A pair of these flanks the camera of a small drone and takes the blow when it flies nose-first into the ground. In side view, with y measured from the craft's centre (nose negative) and z from the underside of its lower plate, the part stands on that plate at z = 3, held by M2 screws from below at y = −36 and −42 that reach 4 and 2 mm into it. The upper plate lies on it at z = 27, with an M2 screw at y = −38 reaching 3.5 mm down; that plate's front edge is at y = −41.7. The camera pivots at (−42.5, 13.8) on a plastic insert that must sit in this part without turning, and its lens rim swings on a radius of 9.5 mm. Sideways there is room for 4 mm. Yearly need: 600.

Three screws enter through the edges, so the plate must be thick enough to hold an M2 thread and hard enough to keep it. I mill it from aluminium 7075-T6, 3 mm thick, which leaves 0.5 mm beside each thread. That is thin, and it is the price of a narrow nose.

The front edge stands at y = −53, which is 10.5 mm ahead of the pivot and 1 mm beyond the lens rim's reach. Ahead of the upper plate, the edge rises to z = 29.5. A six-sided window round the pivot takes the insert, and its uneven shape stops it turning. Three smaller windows save mass. Both lower threads run out into windows, so the taps pass through: the rear one is 6 mm long, the front one only 2.6 mm. The outer edges are bevelled by 0.4 mm, except where the threads enter. Bevels past the three threads' mouths would narrow the edge to 2.2 mm and leave only 0.1 mm on each side, which the tap can break. So they end 0.3 mm past the rounded corners, and between these the edges at z = 3 and z = 27 stand square, at the full 3 mm.

The model, in build123d:

```python
"""Camera plate. Lies flat: its x and y are the frame's y and z."""

import math
from build123d import *

LOW = (Align.CENTER, Align.CENTER, Align.MIN)
M2 = 2.0
DECK = 3.0
POST_H = 24.0
TOP_T = 2.5
CEILING = DECK + POST_H
ROOF = CEILING + TOP_T
CAGE_T = 3.0
CAGE_BEVEL = 0.4
CAGE_TOP_Y, CAGE_FOOT_YS = -38.0, (-36.0, -42.0)
CAGE = [(-33.3, DECK, 0.6), (-47.3, DECK, 1), (-53, 10, 3), (-53, 17.5, 3), (-45.8, ROOF, 1), (-42.5, ROOF, 0.6), (-42.5, CEILING, 0.8), (-35, CEILING, 0.6), (-35, 23, 2), (-33.3, 20.5, 2)]
CAGE_SEAT = [(-49.4, 16.8, 1.2), (-45, 10.6, 1.2), (-39.2, 10.6, 1.2), (-39.2, 18.5, 1.2), (-41.5, 22.4, 1.2), (-45.6, 22.4, 1.2)]
CAGE_WINDOWS = [[(-50.8, 15.6, 0.9), (-50.8, 10.4, 0.9), (-47.2, 5.8, 0.9), (-45.4, 8.2, 0.9)],
                [(-44.2, 5.6, 0.9), (-39, 5.6, 0.9), (-39, 8.6, 0.9), (-43.2, 8.6, 0.9)],
                [(-37.5, 9, 0.9), (-34.7, 9, 0.9), (-34.7, 18.5, 0.9), (-37.5, 18.5, 0.9)]]
CAGE_THREAD = 4.0
CAGE_SQUARES = [(-46.5, -34.2, DECK, 1), (-41.4, -35.9, CEILING, -1)]  # edges without bevels, where the threads enter: from y, to y, the edge's z, the way in


def profile(corners):
    """A flat outline through corners (x, y, radius)."""
    with BuildSketch(mode=Mode.PRIVATE) as sketch:
        with BuildLine():
            ends = []
            for a, (x, y, r), b in zip(corners[-1:] + corners[:-1], corners, corners[1:] + corners[:1]):
                p = Vector(x, y)
                u, v = (Vector(a[:2]) - p).normalized(), (Vector(b[:2]) - p).normalized()
                half = math.acos(u.dot(v)) / 2
                ends.append((p + u * (r / math.tan(half)), p + v * (r / math.tan(half))))
                if r:
                    ThreePointArc(ends[-1][0], p + (u + v).normalized() * (r / math.sin(half) - r), ends[-1][1])
            for (_, start), (end, _) in zip(ends, ends[1:] + ends[:1]):
                Line(start, end)
        make_face()
    return sketch.sketch


CAGE_TAPS = [(CAGE_TOP_Y, CEILING, -1, CAGE_THREAD), (CAGE_FOOT_YS[0], DECK, 1, CAGE_WINDOWS[2][0][1] - DECK), (CAGE_FOOT_YS[1], DECK, 1, CAGE_WINDOWS[1][0][1] - DECK)]

with BuildPart() as plate:
    extrude(profile(CAGE), CAGE_T / 2, both=True)
    chamfer([e for e in plate.edges() if e.bounding_box().size.Z < 0.01], CAGE_BEVEL)
    for y0, y1, z, way in CAGE_SQUARES:  # a chamfer follows the rounded outline all the way, so these edges are filled again
        with Locations(((y0 + y1) / 2, z + way * CAGE_BEVEL, 0)):
            Box(y1 - y0, 2 * CAGE_BEVEL, CAGE_T)
    for window in [CAGE_SEAT] + CAGE_WINDOWS:
        extrude(profile(window), CAGE_T, both=True, mode=Mode.SUBTRACT)
    for y, z, way, length in CAGE_TAPS:
        with Locations(Plane((y, z, 0), z_dir=(0, way, 0))):
            Cylinder(M2 / 2, length + 0.3, align=LOW, mode=Mode.SUBTRACT)

result = plate.part
```
